Robot thumb, swing drive: design the body that holds it. Origin: the swing axis at the wrist's top face; z up along the axis, x along the worm.

Below, the wrist offers M3 screws at (-12.8, -17.5) and (-24.3, -4.1), and 2 mm dowels at (-12.5, -9) and (-24.3, -9.3). The screws stand 5 mm above its top face, the dowels 3 mm.

The spindle runs in two flanged bushes, 7 mm outside and 3 mm long under the flange; the flanges rest on your piece at z 7, from below, and z 19, from above. Between them turns a wheel with a hub 11 mm across and 5.7 mm high; its teeth, 3.6 mm wide, reach 10.6 mm from the axis. The worm's axis is at y -13.2, z 13. Worm and bearings, in their two end cups, measure 14.4 mm and need 0.06 mm of float; each cup is 7.5 mm across and has a 5 mm spigot 1.6 mm long. The motor, 12 mm across, starts at x -9.7 and points to -x.

The thumb's bracket turns just above z 19.5 and must stop after 90°. It has one flat for this, 13.2 mm wide and 3.6 mm from the axis, which faces -x at the start and -y at the end. Worm thrust is 120 N either way, stop torque 1 N m. 1,000 a year.

Worm and wheel mesh well only if both axes lie in one stiff piece, so bushes, cups and motor all sit in a single block of 6061-T6, milled from several sides and anodised.

Two arms, 3 mm thick and 6 mm apart, hold the bushes. Their bores lie in one line. The wheel slips in between with 0.3 mm of end play to spare.

A slot 14.46 mm wide takes worm, bearings and cups from the open side. Its end walls are 2.5 mm thick and take the 120 N of thrust through the cups' shoulders; the 5 mm holes only centre them. Beyond one wall a collar, 6.7 mm long and bored to 12.03 mm, grips the motor. Its back is 3 mm thick and holds an M2.5 set screw.

A rectangular lug on the upper arm has two faces 3.7 mm from the axis, at right angles. The bracket's flat meets one at each end of the swing. The foot is placed by the dowels and held by two M3 threads.

The model, in build123d:

```python
"""Thumb mount. Here the wrist's top face lies at z 20, so every z is 20 mm more than in the brief."""

import math
from collections import namedtuple
from build123d import *

Bore = namedtuple("Bore", "d at along depth kind mouth", defaults=("drill", 0))  # kind: drill, flat (bottomed), ream or tap; mouth: countersink or lead-in
Bearing = namedtuple("Bearing", "name bore outside width washer", defaults=(0,))  # only a thrust bearing has washers
UP = (0, 0, 1)
DOWN = (0, 0, -1)
RIGHT = (1, 0, 0)
BACK = (0, 1, 0)
LOW = (Align.CENTER, Align.CENTER, Align.MIN)
PITCH = {1.6: 0.35, 2: 0.4, 2.5: 0.45, 3: 0.5, 4: 0.7, 2.845: 0.635, 10: 0.75}  # ISO coarse threads, No. 4-40 UNC, M10 fine
PIN = 2
RUN = 0.03
SEAT = -0.01
LEAD_IN = 0.3  # at the mouth of a fit
MOTOR_D = 12
COUNTER = Bearing("F3-6M", 3, 6, 2.8, 0.8)
WORM_MODULE = 0.6
WHEEL_TEETH = 32
WORM_D = 7.2
WORM_L = 7
WORM_Z = 33
WORM_FLOAT = 0.06
CUP_FLOOR = 0.7
CUP_SPIGOT = 5
SHIM_T = 0.2  # in each cup; the two are picked from 0.1 to 0.3, in steps of 0.05, for 0.03 to 0.08 of float
WORM_Y = -(WORM_MODULE * WHEEL_TEETH + WORM_D) / 2
MOUNT_Z, MOUNT_ARM, MOUNT_NOSE, MOUNT_FACE, MOUNT_COLLAR, MOUNT_FOOT_Z = (27, 39), 3, 5.2, -9.7, -16.4, 26.5
WHEEL_ROOM, COLLAR_FRONT = (-8.8, -11), -5.4  # floors beside and at the mesh
STOP_FACE = -3.7
STOP_BACK = -7.1
STOP_TOP = 43
MOUNT_SCREWS, MOUNT_PINS = [(-12.8, -17.5), (-24.3, -4.1)], [(-12.5, -9), (-24.3, -9.3)]
BUSH_D = 7
WRIST_Z = 20


def outline(*circles):
    """The face inside a belt that runs anticlockwise round circles (u, v, r): r > 0 bulges, r < 0 is a hollow, none a corner."""
    ring = [(Vector(c[0], c[1]), c[2] if len(c) > 2 else 0) for c in circles]
    runs = []
    for (a, ra), (b, rb) in zip(ring, ring[1:] + ring[:1]):
        turn = math.atan2(b.Y - a.Y, b.X - a.X) - math.acos((ra - rb) / (b - a).length)
        out = Vector(math.cos(turn), math.sin(turn))
        runs.append((a + out * ra, b + out * rb))
    edges = []
    for (a, b), (c, _) in zip(runs, runs[1:] + runs[:1]):
        edges += [Edge.make_line(a, b), *([Edge.make_tangent_arc(b, (b - a).normalized(), c)] if (c - b).length > 1e-6 else [])]
    return Face(Wire(edges))


def along_x(face, x0, x1, mode=Mode.ADD):
    """Extrudes a sketch in (y, z)."""
    return extrude(Plane.YZ.offset(x0) * face, x1 - x0, dir=RIGHT, mode=mode)


def along_z(face, z0, z1, mode=Mode.ADD):
    return extrude(Plane.XY.offset(z0) * face, z1 - z0, dir=UP, mode=mode)


def oblong(u0, u1, v0, v1, r=0):
    return outline((u0 + r, v0 + r, r), (u1 - r, v0 + r, r), (u1 - r, v1 - r, r), (u0 + r, v1 - r, r))


def core_depth(hole):
    """A tap's hole is drilled two pitches deeper than its thread."""
    return hole.depth + 2 * PITCH[hole.d]


def cut_holes(holes):
    for hole in holes:
        with Locations(Plane(hole.at, z_dir=hole.along)):
            Cylinder(hole.d / 2, hole.depth, align=LOW, mode=Mode.SUBTRACT)
            if hole.kind == "tap":
                Cylinder((hole.d - PITCH[hole.d]) / 2, core_depth(hole), align=LOW, mode=Mode.SUBTRACT)
            if hole.mouth:
                add(Solid.make_cone(hole.mouth / 2 + 0.3, hole.d / 2, (hole.mouth - hole.d) / 2 + 0.3, Plane.XY.offset(-0.3)), mode=Mode.SUBTRACT)


ARM_Z = (MOUNT_Z[0] + MOUNT_ARM, MOUNT_Z[1] - MOUNT_ARM)
MOUNT_GAP = (WORM_L + WORM_FLOAT) / 2 + COUNTER.width + SHIM_T + CUP_FLOOR
MOUNT_END = MOUNT_GAP + 2.5
MOUNT_BACK = WORM_Y - MOTOR_D / 2 - 3
MOUNT_SET_X = (MOUNT_FACE + MOUNT_COLLAR) / 2
MOUNT_HOLES = [Bore(BUSH_D + SEAT, (0, 0, MOUNT_Z[1]), DOWN, MOUNT_Z[1] - MOUNT_Z[0], "ream", BUSH_D + 2 * LEAD_IN),
               Bore(BUSH_D + SEAT, (0, 0, MOUNT_Z[0]), UP, MOUNT_ARM, "ream", BUSH_D + 2 * LEAD_IN),
               Bore(MOTOR_D + RUN, (MOUNT_COLLAR, WORM_Y, WORM_Z), RIGHT, MOUNT_FACE - MOUNT_COLLAR, "ream", MOTOR_D + 2 * LEAD_IN),
               Bore(CUP_SPIGOT, (MOUNT_FACE, WORM_Y, WORM_Z), RIGHT, MOUNT_END - MOUNT_FACE, "ream", CUP_SPIGOT + 2 * LEAD_IN),
               Bore(2.5, (MOUNT_SET_X, MOUNT_BACK, WORM_Z), BACK, 3.5, "tap"), *(Bore(3, (*at, WRIST_Z), UP, depth, "tap") for at, depth in zip(MOUNT_SCREWS, (5.8, MOUNT_FOOT_Z - WRIST_Z))),
               *(Bore(PIN + RUN, (*at, WRIST_Z), UP, 4.5, "ream", PIN + 2 * LEAD_IN) for at in MOUNT_PINS)]

(low, high), r, far = MOUNT_Z, 1.7, WORM_Y - 4
(back, front), (inner, outer) = MOUNT_SCREWS, MOUNT_PINS
with BuildPart() as mount:
    along_z(outline((0, 0, MOUNT_NOSE), (MOUNT_FACE, STOP_FACE), (MOUNT_FACE, MOUNT_BACK), (-MOUNT_GAP, MOUNT_BACK), (r - MOUNT_GAP, WHEEL_ROOM[0] - r, -r), (MOUNT_GAP - r, WHEEL_ROOM[0] - r, -r),
                    (MOUNT_GAP, far), (MOUNT_END, far), (MOUNT_END, STOP_BACK - 1)), low, high)
    along_x(oblong(WHEEL_ROOM[1], 8, *ARM_Z), -MOUNT_GAP, MOUNT_GAP, Mode.SUBTRACT)
    along_x(oblong(WHEEL_ROOM[0], 8, *ARM_Z), MOUNT_FACE, 10, Mode.SUBTRACT)
    along_z(oblong(MOUNT_COLLAR, MOUNT_FACE, MOUNT_BACK, COLLAR_FRONT), MOUNT_FOOT_Z - 0.7, high + 1.2)
    along_z(oblong(MOUNT_FACE, STOP_FACE, STOP_BACK, STOP_FACE), high, STOP_TOP)
    along_z(outline((*back, 3), (*inner, 2.6), (*front, 3), (*outer, 2.6)), WRIST_Z, MOUNT_FOOT_Z)
    cut_holes(MOUNT_HOLES)

result = mount.part
```
